A floor-standing machine of about 1,200 kg rests on ten bought levelling feet. Its welded frame is of 60 x 60 x 6 mm steel tube, with the underside 100 mm above the floor. This part joins one foot to the frame: it sits against the open lower end of a leg, or flat under a rail, and takes the foot's M20 x 2.5 stud on the tube's centre line. The foot's base is 35 mm high and its lock nut 18 mm, which leaves 47 mm of height. On an uneven floor two diagonal feet may carry everything, 6 kN each. We need 1,000 a year.

The plate has to close a tube's end and give the stud enough thread. It is mild steel S235, which welds to the frame without special care, and it is laser-cut, then drilled and tapped M20 in the middle.

At 60 x 60 mm its sides lie flush with the tube's. The corners have a 6 mm radius.

Thickness is the real choice. 20 mm gives eight turns of thread, as long as the stud is thick. Under 6 kN the thread shears at 6,000 / (π x 17.3 x 20) = 5.5 N/mm², so the stud can be turned for levelling many times without wear that matters. A 6 mm plate, the same as the tube's wall, would hold little more than two turns. 27 mm of the room stays free for a spanner.

The model, in FreeCAD:

```python
"""Foot plate."""

import FreeCAD as App
import Part
from FreeCAD import Vector

TUBE, TUBE_WALL = 60, 6  # the frame's hollow section
FOOT_M = 20
FOOT_PLATE_T = 20

plate = Part.makeBox(TUBE, TUBE, FOOT_PLATE_T, Vector(-TUBE / 2, -TUBE / 2, -FOOT_PLATE_T))
corners = [e for e in plate.Edges if e.BoundBox.ZLength > FOOT_PLATE_T / 2]
plate = plate.makeFillet(TUBE_WALL, corners)

hole = Part.makeCylinder(FOOT_M / 2, FOOT_PLATE_T + 2, Vector(0, 0, -FOOT_PLATE_T - 1))
plate = plate.cut(hole)

result = plate
Part.show(result)
```
